Design the outer support of a small gear train in a toy's motor box; 40,000 a year.

Datum: the output axis, at the plane of the support's inner face. Rearward and up are positive.
- Two steel pins, 2 mm in diameter, end 1.8 mm outboard of the datum plane at (9.58, 4.88) and (11.09, −4.75). Each loads it with up to 8 N. They must sit tight.
- The gears' ends run 0.15 mm inboard of the datum plane.
- The output gear's 9.6 mm journal passes outward and needs carrying from below, with up to 6 N. The housing carries it from above, down to 0.2 mm above the axis and over ±6.4 mm.
- The box floor is at −13.1. A ledge on it, ±4.85 mm wide and 3 mm high, stands against the datum plane as a stop.
- The housing wall lies 2.3 to 4.1 mm outboard at the floor and leans inward by 0.6 degrees. Its slot, at least 9.8 mm wide and open down to the floor, must be filled.

It goes on from the side, after the gears and before the housing comes down over it.

Three jobs sit in one plane, so I make one flat ABS moulding, 2 mm thick, which leaves 0.3 mm to the housing wall at the floor and just under 0.1 mm at the top. The pin holes are 1.98 mm, a light press fit with a lead-in, and the plate is pushed home until it meets the ledge. That stop holds only the plate's foot: the upper pin lies 15 mm above it, where a tilt of 0.6 degrees would use up the gears' 0.15 mm of float. So the plate is not pressed on by hand but by a flat, guided punch, hollowed for the tongue and for the journal's end, which keeps it square until the ledge stops it.

Under the output axis a tongue 9.7 mm wide reaches 3.9 mm out from the inner face and fills the housing's slot. The 9.8 mm bearing arc is cut through plate and tongue together, which gives the journal its full length to run on. The plate's edge there stops 1.5 mm below the axis, clear of the housing's half. Behind the journal an arm rises to 2.6 mm above the upper pin, leaving 1.6 mm of wall over the hole.

The tongue would be a thick lump, so it is cored from the inner face to leave 1.6 mm. All of it opens along the pins' direction, so the mould needs no slide.

CAD program (OpenSCAD, mm):

```openscad
/* Gear plate. Pressed on the outer ends of the gear pins; its tongue fills the top housing's slot and is the lower half of the output's bearing.

The brief's datum, the output axis at the inner face, lies at (-21, 30, 0) here; -X is outboard, +Y rearward and +Z up. */

$fn = 96;
eps = 0.01;

GAP = 0.1;                      // the tongue is this much narrower than the bearing's bore, and ends this far inside BOX_SIDE
PLAY = 0.2;                     // of the journal in its bearing, on the diameter
MODULE = 1;
LARGE_TEETH = 40;
SMALL_TEETH = 20;
GEAR_CENTRES = MODULE * (LARGE_TEETH + SMALL_TEETH) / 2;
OUTPUT_AXIS = [GEAR_CENTRES, 0];
BOX_BOTTOM = -14.9;
BOX_WALL = 1.8;
FLOOR = BOX_BOTTOM + BOX_WALL;
BOX_SIDE = 25;
FINE_MODULE = 0.5;
PINION_TEETH = 10;
STEP_TEETH = 29;
OUTPUT_TEETH = 33;
GEAR_ROOM = [-20.85, -12.75];
GEAR_FLOAT = 0.15;
GEAR_PIN = 2;
GEAR_PIN_TIGHT = 0.02;
OUTPUT_HUB = 9.6;
JOURNAL = OUTPUT_HUB + PLAY;
GEAR_PLATE = [-23, GEAR_ROOM[0] - GEAR_FLOAT];
MOTOR_AXIS = [31.5, -3];

function step(point, length, angle) = point + length * [cos(angle), sin(angle)];

function bearing(a, b) = atan2(b[1] - a[1], b[0] - a[0]);

// The point at given distances from a and b, left (1) or right (-1) of the line between them.
function knee(a, from_a, b, from_b, side) =
    let (span = norm(b - a))
    step(a, from_a, bearing(a, b) + side * acos((from_a * from_a + span * span - from_b * from_b) / (2 * from_a * span)));

STEP_CENTRES = FINE_MODULE * (PINION_TEETH + STEP_TEETH) / 2;
OUTPUT_CENTRES = FINE_MODULE * (PINION_TEETH + OUTPUT_TEETH) / 2;
SECOND_AXIS = step(OUTPUT_AXIS, OUTPUT_CENTRES, 27);                         // its wheel passes the motor's pinion by 0.6
FIRST_AXIS = knee(MOTOR_AXIS, STEP_CENTRES, SECOND_AXIS, STEP_CENTRES, -1);  // its pinion passes the output's wheel by 0.4

// A hole across the box from x = mouth to x = end, outboard, with a lead-in.
module shaft_hole(axis, diameter, mouth, end) {
    r = diameter / 2;
    depth = abs(end - mouth);
    translate([mouth, axis[0], axis[1]])
        rotate([0, -90, 0])
            rotate_extrude()
                polygon([[0, -0.2], [r + 0.5, -0.2], [r, 0.3], [r, depth], [0, depth]]);
}

GEAR_AXES = [FIRST_AXIS, SECOND_AXIS];
RIB_Y = [SECOND_AXIS[0] - 2.6, FIRST_AXIS[0] + 2.6];
RIB_TOP = SECOND_AXIS[1] + 2.6;
PLATE_TONGUE = (JOURNAL - GAP) / 2;

y = OUTPUT_AXIS[0];
shelf = -1.5;
edge = [
    [y - PLATE_TONGUE, FLOOR], [RIB_Y[1], FLOOR], [RIB_Y[1], RIB_TOP],
    [RIB_Y[0], RIB_TOP], [RIB_Y[0], shelf], [y - PLATE_TONGUE, shelf]
];

module plate() {
    difference() {
        union() {
            translate([GEAR_PLATE[0], 0, 0])
                rotate([90, 0, 90])
                    linear_extrude(GEAR_PLATE[1] - GEAR_PLATE[0])
                        polygon(edge);
            // tongue
            translate([GAP - BOX_SIDE, y - PLATE_TONGUE, FLOOR])
                cube([GEAR_PLATE[1] + BOX_SIDE - GAP, 2 * PLATE_TONGUE, shelf - FLOOR]);
        }
        // pocket in the inner face
        translate([GEAR_PLATE[1] - 2.3, y - PLATE_TONGUE + 1.3, FLOOR + 1.3])
            cube([2.3 + eps, 2 * PLATE_TONGUE - 2.6, -JOURNAL / 2 - FLOOR - 2.6]);
        shaft_hole(OUTPUT_AXIS, JOURNAL, GEAR_PLATE[1], -BOX_SIDE);
        for (axis = GEAR_AXES)
            shaft_hole(axis, GEAR_PIN - GEAR_PIN_TIGHT, GEAR_PLATE[1], GEAR_PLATE[0] - eps);
    }
}

plate();
```
